Tendon spools on the palm side of a robot's left forearm need a guard that keeps fingers and sleeves off the moving lines, 20 a year. With x toward the little finger, y out of the back of the hand and distances from the elbow's axis, it closes on the frame's deck at y −4.5 between a collar at 71.5 mm (x −31.5 to 38.5, y down to −31.5) and an end block at 233 mm (50 mm wide, y down to −17, and to −22 with the wrist plate on it). Two 19 mm spools at x 12.5, 93 mm and x −10.5, 118 mm have screw heads down to y −25.2, a tendon guide reaches y −20.1 as far as 231 mm, and four 2.2 mm tapping screws arrive through the deck at x ±23.5, 146 mm and x ±21.5, 208 mm, standing 6.5 mm out of it. Inside, the frame reaches to 2.1 mm from the forearm's outside: down to y −13 as far as 131 mm, over the full depth in a bulkhead from there to 133.5 mm, and down to y −21 in two posts, from x 15.6 outward at 150 to 158 mm and from x −15.6 outward at 161 to 169 mm.

Lines run under this cover, so I leave its skin unbroken: no windows, and no screw heads outside. The screws come from the far side of the forearm and bite into bosses here. The bosses are 6.4 mm wide and run from the rim down to the skin, with 1.7 mm pilot holes for the 2.2 mm thread.

The shell is PLA with a 1.8 mm wall, because it only has to stand handling. Its outline follows collar and end block, with 0.2 mm of play at each end. It is deepest toward the elbow, where the two large spools stand, and gets shallower toward the wrist over the tendon guide.

It prints with its rim on the bed, which gives a flat edge against the deck. The skin then closes overhead, flatter than 45° over a width of about 40 to 50 mm, so it needs supports inside, which come out through the open side.

CAD program (build123d, mm):

```python
"""Left spool cover. Drawn with the brief's x and y, and with z as minus the distance from the elbow's axis; the mirror at the end turns x toward the thumb."""

import math
from functools import cache
from typing import NamedTuple
from build123d import *

Y = Vector(0, 1, 0)
Z = Vector(0, 0, 1)
BOTH = (1, -1)
FOREARM_SEAM = -68.5
SEAM = 0.5  # each side of a turning seam
FOREARM_ROWS = [(-241, -25, 25, -22, 22, 2.9), (-196, -26.5, 26.5, -24, 25, 2.8), (-156, -28, 28, -27, 27, 2.8), (-126, -29, 31, -29, 29, 3), (-94, -30, 35, -30, 30, 2.9), (FOREARM_SEAM - SEAM, -31.5, 38.5, -31.5, 31.5, 2.3)]
PLAY = 0.2
HEADS = {"ISO4762": {3: (5.5, 3, 2.5), 4: (7, 4, 3), 5: (8.5, 5, 4), 6: (10, 6, 5)}, "ISO7045": {2: (4, 1.6, 2)},
         "TAPPING": {2: (3.8, 1.66, 2), 2.2: (4.2, 1.83, 2.2), 2.9: (5.5, 2.41, 3)}}  # across, high, drive
NUTS = {3: (5.5, 2.4, 4), 4: (7, 3.2, 5), 5: (8, 4.7, 6.2), 6: (10, 5.2, 7)}  # nylon-insert nuts: across, hexagon, whole height
WASHERS = {6: (6.4, 12, 1.6)}
INSERTS = {3: 5, 4: 6, 6: 10}
CLEARANCE = {2: 2.4, 2.2: 2.6, 2.9: 3.3, 3: 3.4, 4: 4.5, 5: 5.5, 6: 6.6}


def about(size, middle=0):
    return (middle - size / 2, middle + size / 2)


class Screw(NamedTuple):
    """A screw in a link's frame: it bears at `at`, points along `way`, passes `grip`, and ends in a nut, an insert, plastic or a thread."""
    kind: str
    d: float
    length: float
    at: tuple
    way: Vector
    grip: float
    into: str = "thread"
    sunk: float = 40


def tapper(d, length, at, way, grip, sunk=0):
    return Screw("TAPPING", d, length, at, way, grip, "plastic", sunk)


DECK, COVER_WALL = (-4.5, 8), 1.8
COVER_TOP = -71.5
END_BLOCK = (-241, -233)
COVER_SCREWS = [tapper(2.2, 22, (s * x, DECK[1] + 3, z), -Y, 3 + DECK[1] - DECK[0], 20) for s in BOTH for x, z in ((23.5, -146), (21.5, -208))]
FOREARM_WINDOWS = [(-19, -109, 9, 17, 4), (19, -103, 16, 17, 4), (-2, -162, 19, 17, 3), (-13, -202, 10, 14, 4.5), (9, -202, 11, 18, 5), (-11, -224, 13, 11, 2), (8, -224, 14, 11, 2)]  # x, z, wide, long, corner
FOREARM_SLITS = (25, 14.5, -177, 2.4, 48)  # x, y, z, wide and long: like the windows, in the other half of the shell, on the back of the forearm
CUT, KEEP = Mode.SUBTRACT, Mode.INTERSECT
FAR = (-1000, 1000)


def space(x=FAR, y=FAR, z=FAR):
    """A box over three spans, as a tool."""
    return Solid.make_box(*(max(s) - min(s) for s in (x, y, z)), Plane(tuple(min(s) for s in (x, y, z))))


def round_space(at, way, d, length):
    return Solid.make_cylinder(d / 2, length, Plane(at, z_dir=way))


def block(x=FAR, y=FAR, z=FAR, mode=Mode.ADD):
    with Locations(tuple(sum(s) / 2 for s in (x, y, z))):
        Box(*(max(s) - min(s) for s in (x, y, z)), mode=mode)


def across(axis, place):
    """The sketch plane square to an axis; its coordinates are the other two, in the order x, y, z."""
    return {"x": Plane.YZ.offset(place), "y": Plane.XZ.offset(-place), "z": Plane.XY.offset(place)}[axis]


def even(rows, count):
    """Rows at even steps, on curves that pass through the given ones and never overshoot them."""
    steps = [math.hypot(b[0] - a[0], max(abs(v - u) for u, v in zip(a[1:5], b[1:5]))) for a, b in zip(rows, rows[1:])]
    rates = [[(v - u) / h for u, v in zip(a, b)] for a, b, h in zip(rows, rows[1:], steps)]
    slopes = [rates[0], *([2 * p * q / (p + q) if p * q > 0 else 0 for p, q in zip(a, b)] for a, b in zip(rates, rates[1:])), rates[-1]]
    out = []
    for i in range(count):
        s, k = i * sum(steps) / (count - 1), 0
        while k < len(steps) - 1 and s > steps[k]:
            s, k = s - steps[k], k + 1
        t, h = s / steps[k], steps[k]
        out.append([(1 + 2 * t) * (1 - t) ** 2 * a + t * (1 - t) ** 2 * h * p + t * t * (3 - 2 * t) * b + t * t * (t - 1) * h * q
                    for a, b, p, q in zip(rows[k], rows[k + 1], slopes[k], slopes[k + 1])])
    return out


def section(z, x0, x1, y0, y1, full, relief=()):
    """relief: smooth swellings and hollows of the front, alike on both sides."""
    points, count = [], 52 if relief else 20
    for k in range(count):
        turn = (k + (34 if relief else 7)) * math.tau / count
        c, s = math.cos(turn), math.sin(turn)
        reach = (abs(c) ** full + abs(s) ** full) ** (-1 / full)
        point = Vector((x0 + x1 + (x1 - x0) * reach * c) / 2, (y0 + y1 + (y1 - y0) * reach * s) / 2, z)
        rise = sum(high * math.exp(-((abs(point.X) - x) / wide) ** 2 - ((z - level) / long) ** 2) for x, level, wide, long, high in relief if s > 0)
        points.append(point + Vector(c, s) * rise * min(1, 2 * s))
    return Wire([Edge.make_spline(points, periodic=True, parameters=list(range(count + 1)))])


def skin(rows, wall=0, at=Plane.XY, count=14, relief=()):
    """A smooth solid through the rows; with a wall, the room inside it, which runs out past an open end."""
    rows = even(rows, count)
    if wall:
        near = [(rows[max(k - 1, 0)], rows[min(k + 1, count - 1)]) for k in range(count)]
        rows = [[r[0], *(r[i] + wall * math.hypot(1, (b[i] - a[i]) / (b[0] - a[0])) * (1 if i % 2 else -1) for i in range(1, 5)), r[5]] for r, (a, b) in zip(rows, near)]
        rows[0][0] -= 1
        rows[-1][0] += 1
        rows = [r for r in rows if min(r[2] - r[1], r[4] - r[3]) > 5 * wall]
    return Solid.make_loft([at * section(*r, relief) for r in rows])


def hollow(room, *kept):
    """Takes the room out, but for the ribs, bulkheads and bosses that are kept."""
    for rib in kept:
        room = Compound(room.cut(rib).solids())
    add(room.solids(), mode=CUT)


def screw_holes(*screws):
    """Counterbore and clearance hole, then the pilot hole, the insert's seat or the nut's pocket."""
    tools = []
    for s in screws:
        head, clear = head_well(s)[2], CLEARANCE[s.d] / 2
        profile = ([(0, -s.sunk), (head, -s.sunk), (head, 0)] if s.sunk else [(0, 0)]) + [(clear, 0), (clear, s.grip)]
        if s.into == "plastic":
            profile += [(0.39 * s.d, s.grip), (0.39 * s.d, s.length + 1)]
        if s.into == "insert":
            profile += [((s.d + 1) / 2, s.grip), ((s.d + 1) / 2, max(s.length, s.grip + INSERTS[s.d]) + 1.5)]
        place = Plane(s.at, z_dir=s.way)
        tool = Solid.revolve(Face(Wire.make_polygon([(r, 0, z) for r, z in (*profile, (0, profile[-1][1]))])), 360, Axis.Z)
        if s.into == "nut":
            corner = Vector((NUTS[s.d][0] + PLAY) / math.sqrt(3), 0, s.grip)
            deep = NUTS[s.d][1] + 0.5
            tool = tool.fuse(Solid.extrude(Face(Wire.make_polygon([corner.rotate(Axis.Z, 60 * k) for k in range(6)])), Z * deep), round_space((0, 0, s.grip + deep), Z, 2 * nut_well(s)[2], 1.5 * s.sunk + 1))
        tools.append(tool.moved(place.location))
    add(tools, mode=CUT)


def head_well(s):
    return s.at, -s.way, (WASHERS[s.d][1] if s.d in WASHERS else HEADS[s.kind][s.d][0]) / 2 + 0.35


def nut_well(s):
    return s.at, s.way, (NUTS[s.d][0] + PLAY) / math.sqrt(3) + PLAY / 2


def part_of(whole, *regions, mode=KEEP):
    with BuildPart() as p:
        add(whole)
        add(regions[0].fuse(*regions[1:]) if regions[1:] else regions[0], mode=mode)
    return p.part


@cache
def forearm_shell():
    with BuildPart() as p:
        add(skin(FOREARM_ROWS, count=10))
        hollow(skin(FOREARM_ROWS, COVER_WALL, count=10), *[space((x - math.copysign(2.4, x), 2 * x), (-50, y), about(6.4, z)) for x, y, z in (s.at for s in COVER_SCREWS)])
        for x, z, w, length, corner in FOREARM_WINDOWS:  # cut square to the wall
            with BuildSketch(across("y", 24)), Locations((x, z)):
                RectangleRounded(w, length, corner)
            extrude(amount=12, dir=Vector(x, 30, 0).normalized(), both=True, mode=CUT)
        x, y, z, w, length = FOREARM_SLITS
        for s in BOTH:
            with BuildSketch(across("x", s * x)), Locations((y, z)):
                RectangleRounded(w, length, 1)
            extrude(amount=4, dir=Vector(s * 5, 2, 0).normalized(), both=True, mode=CUT)
        for x, y, z in (s.at for s in COVER_SCREWS):  # the heads' wells are notches in the wall
            block((2 * x, x - math.copysign(3, x)), (y, 50), about(4.4, z), CUT)
        screw_holes(*COVER_SCREWS)
    return p.part


@cache
def make_right_spool_cover():
    return part_of(forearm_shell(), space(y=(-50, DECK[0]), z=(END_BLOCK[1] + PLAY, COVER_TOP - PLAY)))


piece = make_right_spool_cover()

with BuildPart() as p:
    add(piece.solid().mirror(Plane.YZ))

result = p.part
```
